Wanted: the front guide for the 8 mm zinc-plated push rod of a sealant gun.

- It slips by hand from the rear into an 11.5 mm bore in a zinc screw, up to a lip with a 9.5 mm opening.
- A spring of 1.1 mm wire, 10.9 mm outside, pushes on its rear face and is all that keeps it in place.
- It may be up to 10 mm long, as the spring needs the rest of the bore.
- The rod slides through it dry, a few millimetres at a time, and is pulled back by up to 340 mm at reloading. It presses sideways with up to 900 N at the greatest thrust.
- Dust and traces of sealant get in.
- Any mark left by manufacture must stay clear of the bore.
- 50,000 a year.

Dry sliding on a plated rod points to acetal, moulded on a core pin. The spring and the lip hold the bush, so it needs no press fit that would close its bore.

The hole is 8.3 mm, loose enough for dust and for the rod's plating. The outside is 11.35 mm, which slips into the 11.5 mm bore. At 8 mm long it has 8 × 8 = 64 mm² under the rod, so 900 N gives an average of 14 MPa, with more at the edge.

The front edge is chamfered to lead it in, and still leaves a face 10.55 mm across to rest against the 9.5 mm opening. One side has a flat 0.5 mm deep along its whole length. The mould's gate is on that flat, so the stub left after trimming has about 0.57 mm of room and can't jam in the bore or tilt the bush.

The model, in CadQuery:

```python
"""Bush. Slips into the barrel screw, where the catch spring keeps it against the lip."""

import cadquery as cq

GUIDE_HOLE = 8.3
SPRING_ROOM = 11.5
BUSH_L = 8
GATE_FLAT = 0.5  # along the bush, so that the stub of its gate stays clear of the screw's bore

r = SPRING_ROOM / 2 - 0.075
bush = (
    cq.Workplane("XZ")
    .polyline([(GUIDE_HOLE / 2, 0), (r, 0), (r, BUSH_L - 1), (r - 0.4, BUSH_L), (GUIDE_HOLE / 2, BUSH_L)])
    .close()
    .revolve(360, (0, 0, 0), (0, 1, 0))
)
bush = bush.cut(
    cq.Workplane("XY", origin=(r - GATE_FLAT, 0, 0))
    .box(2 * GATE_FLAT, 2 * r, BUSH_L, centered=(False, True, False))
)

result = bush
```
